- Diesel is poured through this part into a flat steel tank in the base of an outdoor generator set.
- It stands upright on the tank's top, a 4 mm steel plate with a 66 mm hole. The joint must hold fuel.
- A bought cap with an M76×2 internal thread closes its mouth. The cap's skirt reaches 16 mm below its sealing face. Between cap and mouth lies a flat rubber ring, 62 × 76 mm and 2.5 mm thick, which is squeezed to 2 mm.
- The tank's top is also the floor of the engine space. Spilt liquid or wash water can stand up to 56 mm deep on it and must not get into the fuel.
- The user fills by nozzle through a side door, over a sill whose edge is 260 mm above the tank's top.
- One per set, 800 sets a year.

The neck has to match a 66 mm hole below and an M76×2 cap above. A tube of 76 mm outside and 66 mm inside does both, so I face, thread and part it from S235 tube. The bore needs no machining, and mild steel welds tight to the tank's top. The 5 mm wall gives it a flat foot round the hole. It is powder coated together with the skid, under a masking cap that covers thread and mouth: a coat of 0.08 mm on the flanks would add 0.32 mm to the thread's pitch diameter, and the fuel cap would bind. The bare thread is then greased.

It is 130 mm high. Water on the deck runs off at 56 mm, so the mouth stays 74 mm above it, and still lies well below the door's sill.

With the seal squeezed to 2 mm, the cap's skirt comes 14 mm down the neck. The thread is 18 mm long, so the cap tightens on its seal before it runs out of thread. Below it a groove 4 mm wide, two pitches, lets the threading tool run out. It is 1.5 mm deep and leaves 3.5 mm of wall. A 1.5 mm chamfer at the mouth starts the cap.

CAD program (CadQuery, mm):

```python
"""Filler neck."""

import cadquery as cq

FILLER_D = 76
FILLER_BORE = 66
FILLER_H = 130
FILLER_PITCH = 2
FILLER_THREAD_L = 18

r, bore, root, run_out = FILLER_D / 2, FILLER_BORE / 2, FILLER_D / 2 - 0.75 * FILLER_PITCH, FILLER_H - FILLER_THREAD_L

neck = (
    cq.Workplane("XZ")
    .polyline([(bore, 0), (r, 0), (r, FILLER_H - r + root), (root, FILLER_H), (bore, FILLER_H)])
    .close()
    .revolve(360, (0, 0), (0, 1))
)
groove = (
    cq.Workplane("XY", origin=(0, 0, run_out - 2 * FILLER_PITCH))
    .circle(r)
    .circle(root)
    .extrude(2 * FILLER_PITCH)
)

result = neck.cut(groove)
```
